Please draw the small gear that sits on the motor shaft of a model crawler's gearbox.

The motor has a plain round shaft, 3.175 mm in diameter, ending 10.9 mm from its mounting face. The mating gear has 44 teeth of module 0.5, pressure angle 20 degrees, profile shift -0.3, on a centre distance of 14.5 mm. Its 5.6 mm face lies between 5.3 and 10.9 mm from the same mounting face.

The motor gives 0.13 N m at its peak and turns at up to 13,300 rpm. It reverses often and stalls against rocks. The gears run in grease in a closed case. The pinion stays on its motor for life, and the two are replaced together. Yearly need: 150.

A centre distance of 14.5 mm at module 0.5 makes 58 teeth in all, so the pinion has 14. Uncorrected, 14 teeth would be undercut; a shift of at least 0.18 avoids that. I use +0.3, which matches the mate's -0.3 and keeps the centres.

The root circle is about 6 mm, which leaves 1.4 mm of wall over the shaft. That is too little for a set screw. The pinion is therefore a plain toothed ring, 5.6 mm wide, with a bore ground to 3.16 mm for a press fit. Even at 50 MPa of pressure the fit holds 0.12 × 50 × π × 3.175² / 2 × 5.6 = 530 N mm, four times the peak.

The tooth load is 0.13 / 0.0035 = 37 N, which is light. Stalls and reversals wear the flanks, so it is case-hardening steel, turned, hobbed and hardened before the bore is ground.

The model, in FreeCAD:

```python
"""Motor pinion. Its end nearer the motor is z = 0, 5.3 mm from the motor's mounting face."""

import math
import FreeCAD as App
import Part
from FreeCAD import Vector

MODULE = 0.5
PINION_TEETH = 14
SHIFT = 0.3
BACKLASH = 0.04
GEAR_W = 5.6
MOTOR_PINION_BORE = 3.16


def flank(module, teeth, shift, addendum, dedendum, backlash):
    """One involute flank of a tooth on +x: root, foot, middle and tip."""
    pitch_r, angle = module * teeth / 2, math.radians(20)
    base_r, root_r, tip_r = pitch_r * math.cos(angle), pitch_r + module * (shift - dedendum), pitch_r + module * (shift + addendum)
    involute = lambda a: math.tan(a) - a
    half = (math.pi / 2 + 2 * shift * math.tan(angle) - backlash / module) / teeth + involute(angle)
    foot_r = max(base_r, root_r + 0.3 * module)
    turns = [(r, half - involute(math.acos(base_r / r))) for r in (foot_r, (foot_r + tip_r) / 2, tip_r)]
    turns = [(root_r, turns[0][1] + 0.15 * module / root_r)] + turns
    return [Vector(r * math.cos(a), r * math.sin(a), 0) for r, a in turns]


def spur_teeth(teeth, shift):
    side = flank(MODULE, teeth, shift, 1, 1.25, BACKLASH)
    tooth = [Vector(p.x, -p.y, 0) for p in side] + side[::-1]
    next_root = App.Rotation(Vector(0, 0, 1), 360 / teeth).multVec(tooth[0])
    pitch = [
        Part.makeLine(tooth[0], tooth[1]),
        Part.Arc(*tooth[1:4]).toShape(),
        Part.makeLine(tooth[3], tooth[4]),
        Part.Arc(*tooth[4:7]).toShape(),
        Part.makeLine(tooth[6], tooth[7]),
        Part.makeLine(tooth[7], next_root),
    ]
    edges = [edge.rotated(Vector(0, 0, 0), Vector(0, 0, 1), 360 * k / teeth) for k in range(teeth) for edge in pitch]
    return Part.Face(Part.Wire(edges))


pinion = spur_teeth(PINION_TEETH, SHIFT).extrude(Vector(0, 0, GEAR_W))
pinion = pinion.cut(Part.makeCylinder(MOTOR_PINION_BORE / 2, GEAR_W))

result = pinion
Part.show(result)
```
